- It closes the left side and half the top of a linear module, over the 1,223 mm of its base, against mist. The right side needs its mirror image, but with holes for one sensor only, at x 1,037 and 1,056. 100 of each a year.
- Datum: middle of the base's underside at its idle end, inside the end plate; x along, y left, z up.
- Base wall: outer face y 65.5 up to z 46, with a ledge at z 30 out to y 67.5. M3 threads at z 42, x 26, 78, then every 102 to 1,200.
- The carriage's neck runs past at y 33. Its other parts stay within y 56 and below z 52; its table runs above z 66.
- A fixed bearing block, from x 1,135 to 1,167, stands up to z 65 and reaches out to y 34.5, and below z 27 to y 46.
- A steel sealing strip, 82 wide about y 0, lies on top at z 65, held by magnetic tape 3 x 1.5 at y 38.5.
- A lid takes M4 screws at y 52, x 1,174 and 1,216.
- Sensor screws, M3, pass through at z 42, x 92, 111, 120.5 and 139.5.

An L-shaped extrusion in 6063-T6 does this in one piece. Turned end for end, the same bar gives the mirror image, so one die serves 200 covers a year.

- The walls are 2 mm, just enough to sink the M3 countersunk heads.
- The top ends at y 35: 2 mm clear of the carriage's neck, 0.5 mm clear of the bearing block, and 6 mm under the strip's edge.
- That edge is 3 mm thick, so a groove 4 wide and 1.5 deep can sink the tape flush and still leave 1.5 mm below it.
- A rib between y 48 and 56 thickens the top to 4 mm, which gives the lid's M4 more than five turns of thread.
- The lower edge stops 1.5 mm above the base's ledge, so the cover seats on the wall and not on the ledge.

The model, in CadQuery:

```python
"""Floor left cover. Here x counts from the outside of the 12 mm end plate, so it is 12 more than in the brief."""

import cadquery as cq

width, height = 135, 65
seam = 30  # step in the base under the side cover
screw_line = 42  # height of the side covers' screws and of the sensors
length = 1223  # of the base profile
stroke = (126, 1046)  # ends 10 short of the buffers
CLEARANCE = {3: 3.4, 4: 4.5, 5: 5.5, 6: 6.6, 8: 9}
COUNTERSINK = 2.24  # head of ISO 10642, in diameters
DIE_RADIUS = 0.4
COVER_WALL, COVER_GAP, LIP, SLOT, CORNER = 2, 1.5, 3, 70, 2
LID_RIB = (48, 56, 4)  # thickens the top for the coupling cover's screws
COVER_FIRST, COVER_SECOND, COVER_PITCH = 38, 90, 102
MAGNET_AT, MAGNET_WIDTH, MAGNET_DEPTH = 38.5, 4, 1.5
END = 12  # end plates
LID_LENGTH = 56
LID_SCREWS = (42, 104)
FLAG_LENGTH = 24
SENSOR_EARS = 19
HOME_AT = 16
OVERRUN = 0.5
SIDES = (-1, 1)

motor_end = END + length

# near limit and home sensor
trip = FLAG_LENGTH / 2 + OVERRUN
sensors_at = (stroke[0] - trip, stroke[0] + HOME_AT)
cover_screws = [COVER_FIRST, *range(COVER_SECOND, motor_end - 20, COVER_PITCH)]
sensor_screws = [x + k * SENSOR_EARS / 2 for x in sensors_at for k in SIDES]

half, top = width / 2, height
inner, outer = MAGNET_AT - MAGNET_WIDTH / 2, MAGNET_AT + MAGNET_WIDTH / 2
thin, thick, step = top - COVER_WALL, top - LID_RIB[2], outer + MAGNET_DEPTH
corners = [
    (half - COVER_WALL, seam + COVER_GAP),
    (half, seam + COVER_GAP),
    (half, top),
    (outer, top),
    (outer, top - MAGNET_DEPTH),
    (inner, top - MAGNET_DEPTH),
    (inner, top),
    (SLOT / 2, top),
    (SLOT / 2, top - LIP),
    (step, top - LIP),
    (step, thin),
    (LID_RIB[0], thin),
    (LID_RIB[0], thick),
    (LID_RIB[1], thick),
    (LID_RIB[1], thin),
    (half - COVER_WALL, thin),
]

cover = cq.Workplane("YZ", origin=(END, 0, 0)).polyline(corners).close().extrude(length)

# die radii everywhere but at the bend between the top and the side
cover = (
    cover.edges("|X")
    .filter(lambda e: e.Center().y < LID_RIB[1] + 1 or e.Center().z < screw_line)
    .fillet(DIE_RADIUS)
)
cover = cover.edges("|X and >Y and >Z").fillet(CORNER)
cover = cover.edges(
    cq.selectors.NearestToPointSelector((END + length / 2, half - COVER_WALL, thin))
).fillet(1)

# screws and sensors
outside = cq.Workplane("ZX", origin=(0, half, 0))
cover = (
    cover.copyWorkplane(outside)
    .pushPoints([(screw_line, x) for x in cover_screws])
    .cskHole(CLEARANCE[3], COUNTERSINK * 3, 90)
)
cover = (
    cover.copyWorkplane(outside)
    .pushPoints([(screw_line, x) for x in sensor_screws])
    .hole(CLEARANCE[3])
)

# lid
lid = motor_end - LID_LENGTH / 2
cover = (
    cover.copyWorkplane(cq.Workplane("XY", origin=(0, 0, height)))
    .pushPoints([(lid + k * LID_SCREWS[0] / 2, LID_SCREWS[1] / 2) for k in SIDES])
    .hole(4)
)

result = cover
```
